- Job: a fixed guide that leads a robot's cables up through its turning waist, and closes the inside of the grease room round it.
- Datum: underside of the base's deck, heights upward on the waist axis.
- Deck: bore 52 H7 from 0 to 19; four M4 threads, 10 deep, on a 63 mm circle in the underside. The tube goes in from below.
- A static O-ring, 2.5 mm cord in a 50.2 mm bore, grips it at 28 to 31.
- Gears with bores of 53 mm and more turn round it from 79 to 152, at up to 820 rpm.
- A 50 x 65 x 8 lip seal, lip at 157, turns with the upper housing: ±180°, 25 rpm. The housing's 54 mm bore ends at 166.
- Inside: a loose 42 mm cable bundle that twists ±180°.
- Grease outside, dry inside. 300 a year.

The tube has to fit between a 42 mm bundle and a 50 mm seal. A 44 mm bore leaves a 3 mm wall, so I turn it from hollow C45 bar.

A 74 mm flange, 5 mm thick, seats under the deck on the four M4 screws. Above it an 18 mm length of 51.96 mm centres the tube in the 52 mm bore. The rest is 49.96 mm, so the ground seal track passes the deck with about 1 mm to spare all round. It also clears the 53 mm gears by 1.5 mm. The O-ring's 50.2 mm bore leaves it only 0.12 mm all round and can scratch it on the way in, so that bore's edges must be free of burrs, and the tube goes up clean, greased and straight.

The track is hardened and ground because the lip rubs on it. The top ends at 165, below the housing's rim, and its last 5 mm is a 20° cone that spreads the lip as the tube rises. The lip then runs 3 mm below the cone. The lower mouth is rounded 4 mm, since the twisting cables bend over it.

CAD program (CadQuery, mm):

```python
"""Waist cable tube, upright, from the flange's lower face at z = 0.

The brief's datum, the deck's underside, is at z = 5 here."""

import math
import cadquery as cq

CLEAR = {4: 4.5}
EDGE = 0.5
PLAY = 0.04
SEAL_CONE = 20

TUBE_SEAL = (50, 65, 8)
TUBE_FLANGE = 5
TUBE_PILOT = 52
TUBE_END = 170

flange_r = 74 / 2
pilot_r = (TUBE_PILOT - PLAY) / 2
pilot_end = 23
seal_r = (TUBE_SEAL[0] - PLAY) / 2
bore_r = 44 / 2
cone = 5  # length of the edge that leads a lip seal on
bell = 4  # the radius of the bore's lower mouth

tube = (
    cq.Workplane("XZ")
    .moveTo(bore_r, bell)
    .threePointArc(
        (bore_r + bell * (1 - math.sqrt(0.5)), bell * (1 - math.sqrt(0.5))),
        (bore_r + bell, 0),
    )
    # flange
    .lineTo(flange_r - EDGE, 0)
    .lineTo(flange_r, EDGE)
    .lineTo(flange_r, TUBE_FLANGE - EDGE)
    .lineTo(flange_r - EDGE, TUBE_FLANGE)
    # pilot
    .lineTo(pilot_r, TUBE_FLANGE)
    .lineTo(pilot_r, pilot_end - EDGE)
    .lineTo(pilot_r - EDGE, pilot_end)
    # seal seat
    .lineTo(seal_r, pilot_end)
    .lineTo(seal_r, TUBE_END - cone)
    .lineTo(seal_r - cone * math.tan(math.radians(SEAL_CONE)), TUBE_END)
    # bore
    .lineTo(bore_r + EDGE, TUBE_END)
    .lineTo(bore_r, TUBE_END - EDGE)
    .close()
    .revolve(360, (0, 0, 0), (0, 1, 0))
)

holes = (
    cq.Workplane("XY")
    .polarArray(63 / 2, 45, 360, 4)
    .circle(CLEAR[4] / 2)
    .extrude(TUBE_FLANGE)
)

result = tube.cut(holes)
```
